The rotor of an outrunner motor has a ring round its magnets. It holds them, closes their magnetic circuit and hangs from the bell above. Heights are from the ring's lower end.

- Magnets: 14 arcs, 1.5 mm thick, with an outer radius of 12.98 mm, from height 1 to 13.
- Each magnet pulls outward with 4.5 N at 7,800 rpm.
- Bell: a 25.96 mm spigot enters the ring from above. The bell's 28 mm rim rests on the ring's upper end, at 14.8.
- The fixed motor base ends 0.5 mm below the ring.
- Open to outside air, in dry weather.
- 30,000 a year.

A magnetic circuit calls for iron, so the ring is mild steel S235, turned, bored and parted from tube in one chucking. That puts the bore true to the outside and wastes little metal. Paint keeps rust off the outside and the ends. The bore is masked and stays bare: a coat of paint would fill the 0.02 mm a side that the adhesive needs, and the magnets would hold only to the paint. Adhesive spread over the whole bore keeps rust off there.

The 26 mm bore leaves 0.02 mm a side for adhesive, round the magnets and round the spigot alike. The outside is 28 mm, flush with the bell's rim, which gives a 1 mm wall.

Strength is no issue. Fourteen magnets at 4.5 N put about 10 N of tension into the wall, or 0.7 MPa.

The ring is 14.8 mm tall and so covers the 12 mm magnets with steel to spare at both ends. A 0.3 mm chamfer at the top of the bore leads the spigot in. The lower end stays plain.

The model, in FreeCAD:

```python
"""Flux ring."""

import FreeCAD as App
import Part
from FreeCAD import Vector

MOTOR_D = 28
RING_BORE = 26
RING_H = 14.8
LEAD_IN = 0.3


def revolved(profile):
    """A turned body about z from its (radius, height) corners."""
    points = [Vector(radius, 0, height) for radius, height in profile]
    face = Part.Face(Part.makePolygon(points + points[:1]))
    return face.revolve(Vector(0, 0, 0), Vector(0, 0, 1), 360)


r, bore, lead = MOTOR_D / 2, RING_BORE / 2, LEAD_IN
ring = revolved([(bore, 0), (r, 0), (r, RING_H), (bore + lead, RING_H), (bore, RING_H - lead)])

result = ring
Part.show(result)
```
